A motor winding loses about 14 W at rated load, and much of that should pass from its coil ends into the aluminium web beneath them. Design the piece that bridges the gap.

The gap is 0.8 mm high. The eighteen coil ends are uneven enamelled wire, each about 3.2 mm wide where it bears, spread from radius 10.4 to 16.1 mm round the motor axis, and the piece must not chafe or short them. Two things interrupt the web. A terminal plug passes through a slot of 17.2 × 4.2 mm with round ends, centred at radius 12.5 mm and 90°, long side tangential. A 6 mm bearing sits in the web at radius 10 mm and 180°, and has to stay free. Stiffening ribs round the centre reach out to radius 8.6 mm. The winding may reach 135 °C. It goes in by hand, 20,000 times a year.

Uneven wire needs something soft that fills and insulates, so this is ceramic-filled silicone sheet, cut on a steel-rule die. It clings by its own tack while the stator comes down on it.

The sheet is 1 mm thick. The 0.8 mm gap squeezes it by a fifth, enough to wet the coil ends without pushing hard on the wire.

The ring runs from 20 to 33 mm across, just past the coils on both sides and clear of the ribs. An 80° opening clears the plug, and a round bite of 3.6 mm radius keeps 0.6 mm off the bearing. The corners are rounded to 0.6 mm.

About thirteen coil ends' worth still lies on it, some 240 mm². At 3 W/m K that makes 0.0008 / (3 × 0.00024), or about 1.1 K/W.

The model, in build123d:

```python
"""Stator pad."""

import math
from build123d import *

IDLER_D = 6
BED_D, BED_BORE, BED_T, BED_ROOM, BED_OPEN = 33, 20, 1, 0.6, 80     # the pad between coil ends and web, squeezed by 0.2
SENSE_MODULE = 0.5
PINION_TEETH = 22
WHEEL_TEETH = 18
WHEEL_R, WHEEL_AT = SENSE_MODULE * (PINION_TEETH + WHEEL_TEETH) / 2, 180


def polar(radius, angle):
    return radius * math.cos(math.radians(angle)), radius * math.sin(math.radians(angle))


def stator_pad_outline():
    """A ring under the coil ends, open at the motor plug and relieved over the encoder bearing."""
    with BuildSketch() as outline:
        Circle(BED_D / 2)
        Circle(BED_BORE / 2, mode=Mode.SUBTRACT)
        Polygon((0, 0), polar(BED_D, 90 - BED_OPEN / 2), polar(BED_D, 90 + BED_OPEN / 2), align=None, mode=Mode.SUBTRACT)
        with Locations(polar(WHEEL_R, WHEEL_AT)):
            Circle(IDLER_D / 2 + BED_ROOM, mode=Mode.SUBTRACT)
        fillet([v for v in outline.vertices() if abs(v.Y) > 1], BED_ROOM)
    return outline.sketch


with BuildPart() as pad:
    extrude(stator_pad_outline(), BED_T)

result = pad.part
```
